This is the player's-side half of a horn's main bow, a widening tube that makes one full turn in an upright plane. It meets its mirrored back half in that plane. Take as datum the upper mouth of the branch ferrule, where the bow's narrow end (18.6 mm outside) enters up to 22 mm deep, 2.3 degrees off vertical. The wide end (47 mm outside) enters the bell ferrule upward, up to 16.5 mm deep. That ferrule's lower mouth lies 33.5 mm to the right and 79.5 mm below the datum, 5.7 degrees off vertical.

The pitch needs 850 to 880 mm of tube between these mouths. The bow must pass round three valve caps, 32.5 mm across, centred 117 mm to the left and 8.5, 49.5 and 90.5 mm below the datum. A strap plate on its lowest part pulls with up to 60 N. Breath water wets the inside. 600 a year.

The tube has to turn a full circle and grow from 18.6 to 47 mm on the way, which no plain bent tube does. With the whole centre line in one plane, the tube splits into two half shells that open without undercut. Each can be pressed from a flat blank and trimmed, and the seams are then brazed.

I use 0.5 mm yellow brass, which presses deeply and brazes well. The deepest section is only 23.5 mm, at the bell end.

The centre line is a smooth oval, about 0.86 m long and some 405 mm tall over the tube. On the left it passes the middle valve cap with more than 20 mm to spare. The diameter grows slowly at first, to 28 mm about halfway, and faster after the bottom.

Both ends run on straight, 21.8 and 16.3 mm, so that they slide into round ferrules. Each stops 0.2 mm short, so a trimming error can't hold the joint open. The strap's pull goes into a separate plate, so the shell itself stays plain.

The part in FreeCAD (millimetres):

```python
"""Bow front."""

import FreeCAD as App
import Part
from FreeCAD import Vector

WALL = 0.5
BUTT = 0.2
FRONT = Vector(0, -1, 0)
BRANCH_JOINT, BRANCH_AXIS = Vector(116, 0, 230.5), Vector(0.04, 0, 1).normalize()
BRANCH_D, BRANCH_FERRULE_L, BRANCH_LAP = 18.6, 26, 4
BELL_JOINT, BELL_AXIS = Vector(150.5, 0, 177), Vector(0.1, 0, 1).normalize()
BELL_D, BELL_FERRULE_L = 47, 33
BOW = ((*(BRANCH_JOINT + BRANCH_AXIS * BRANCH_FERRULE_L), BRANCH_D), (116.5, 0, 307, 18.7), (107, 0, 352.5, 19), (75, 0, 389, 19.8), (37.5, 0, 399, 21.1),
       (1.5, 0, 385, 22.4), (-28, 0, 348.5, 23.8), (-46, 0, 293, 25.9), (-54, 0, 218, 28.1), (-52, 0, 150.5, 29.8), (-42, 0, 84.5, 31.1), (-13.5, 0, 42, 32),
       (35.5, 0, 22, 33.6), (87, 0, 32.5, 36.7), (123, 0, 71, 39.9), (143, 0, 130.5, 43.4), (*BELL_JOINT, BELL_D))
SPIGOTS = (BRANCH_FERRULE_L - BRANCH_LAP, BELL_FERRULE_L / 2)
SECTIONS = 60


def clamped_spline(points, knots, start, end):
    """The cubic spline through the points at the given knots, with the given end derivatives."""
    last = len(points) - 1
    slopes = [start] + [Vector()] * (last - 1) + [end]
    # Equal curvature on both sides of each inner point; the sweeps converge quickly.
    for _ in range(60):
        for i in range(1, last):
            a, b = knots[i] - knots[i - 1], knots[i + 1] - knots[i]
            chords = (points[i] - points[i - 1]) * (3 * b / a) + (points[i + 1] - points[i]) * (3 * a / b)
            slopes[i] = (chords - slopes[i - 1] * b - slopes[i + 1] * a) * (0.5 / (a + b))
    poles = [points[0]]
    for i in range(last):
        third = (knots[i + 1] - knots[i]) / 3
        poles += [points[i] + slopes[i] * third, points[i + 1] - slopes[i + 1] * third]
    poles.append(points[-1])
    curve = Part.BSplineCurve()
    curve.buildFromPolesMultsKnots(poles, [4] + [2] * (last - 1) + [4], knots, False, 3)
    return curve


# The tapered tube's centre line, and its diameter over its length.
points = [Vector(*r[:3]) for r in BOW]
lengths = [0.0]
for a, b in zip(points, points[1:]):
    lengths.append(lengths[-1] + a.distanceToPoint(b))
line = clamped_spline(points, lengths, BRANCH_AXIS, BELL_AXIS)
girth = Part.BSplineCurve()
girth.interpolate([Vector(s, r[3], 0) for s, r in zip(lengths, BOW)])
line_length, girth_length = line.length(), girth.length()


def section(t):
    """The front half of the tube's wall, at the fraction t of its length."""
    centre, heading = line.getD1(line.parameterAtDistance(t * line_length))
    side = heading.normalize().cross(FRONT)
    r = girth.value(girth.parameterAtDistance(t * girth_length)).y / 2
    bore = r - WALL
    return Part.Wire([
        Part.Arc(centre - side * r, centre + FRONT * r, centre + side * r).toShape(),
        Part.LineSegment(centre + side * r, centre + side * bore).toShape(),
        Part.Arc(centre + side * bore, centre + FRONT * bore, centre - side * bore).toShape(),
        Part.LineSegment(centre - side * bore, centre - side * r).toShape(),
    ])


sections = [section(k / SECTIONS) for k in range(SECTIONS + 1)]
shell = Part.makeLoft(sections, True, False, False, 8)
for end, way, spigot in zip((sections[0], sections[-1]), (BRANCH_AXIS * -1, BELL_AXIS), SPIGOTS):
    shell = shell.fuse(Part.Face(end).extrude(way * (spigot - BUTT)))
    # The loft's flat sides are splines, which removeSplitter would leave apart from the spigots' planes.
    unify = Part.ShapeUpgrade.UnifySameDomain(shell, True, True, True)
    unify.build()
    shell = unify.shape()

# Origin at the tube's first row, z the way that the front half faces.
result = shell.translated(points[0] * -1).rotated(Vector(0, 0, 0), Vector(1, 0, 0), -90)
Part.show(result)
```
